- Closes a motor opening that is not in use on a linear axis, and comes off when the user moves the motor there.
- Opening: 50 H7 bore, 6 mm deep, in a flat aluminium face, with a 0.5 mm lead-in.
- Four M5 holes on a 65 mm circle around it stay free.
- Behind one of the openings, coupling jaws 29.4 mm across turn with their ends 1 mm below the face.
- It may stand out 3 mm at most, level with the sensors beside it.
- Keeps out carton dust; no pressure, no load but knocks.
- A fitter removes it with a screwdriver.
- 1,200 a year, three to each axis.

The four M5 holes belong to the motor, so the cover should need no screws. An O-ring on a spigot holds it: 1.5 mm cord squeezed to 1.2 mm, or 20%, which seals as well.

It is turned from 6061-T6 bar and black anodised. The spigot is 49.9 mm across and 5 mm deep, so it stops short of the bore's floor. It is hollowed to 44 mm right up to the face, because the jaws turn inside it.

The rim is 55 mm across and 2 mm thick. It lies on the face outside the lead-in and stays 2.5 mm clear of the M5 holes. One notch, 1 mm high, is milled under the rim for the screwdriver. It begins just outside the spigot, so prying doesn't touch the seal.

The part in CadQuery (millimetres):

```python
"""Cover. z = 0 lies on the block; an O-ring holds the spigot in the motor pilot, and a screwdriver goes into the notch on +x."""

import cadquery as cq

LEAD_IN = 0.5
PILOT_D = 50
COVER_D, COVER_T, COVER_RADIUS = 55, 2, 1.5
COVER_SPIGOT, COVER_HOLLOW, COVER_PLAY = 5, 44, 0.1
PRY_D, PRY_H = 20, 1  # notch under the cover's rim for a screwdriver
PRY_X = (PILOT_D + PRY_D) / 2 + COVER_PLAY
CORD_SQUEEZED = 1.2
RING_GROOVE_W = 2


def turned(*points):
    """Revolves a half section of (radius, z) points about z."""
    return cq.Workplane("XZ").polyline(points).close().revolve(360, (0, 0), (0, 1))


r, groove_r = (PILOT_D - COVER_PLAY) / 2, PILOT_D / 2 - CORD_SQUEEZED
near, far = (RING_GROOVE_W - COVER_SPIGOT) / 2, -(RING_GROOVE_W + COVER_SPIGOT) / 2
cover = (
    turned((0, 0), (COVER_HOLLOW / 2, 0), (COVER_HOLLOW / 2, -COVER_SPIGOT), (r - LEAD_IN, -COVER_SPIGOT), (r, LEAD_IN - COVER_SPIGOT),
           (r, far), (groove_r, far), (groove_r, near), (r, near), (r, 0),
           (COVER_D / 2, 0), (COVER_D / 2, COVER_T), (0, COVER_T))
    .faces(">Z").edges().fillet(COVER_RADIUS)
    .cut(cq.Workplane("XY").moveTo(PRY_X, 0).circle(PRY_D / 2).extrude(PRY_H))
)

result = cover
```
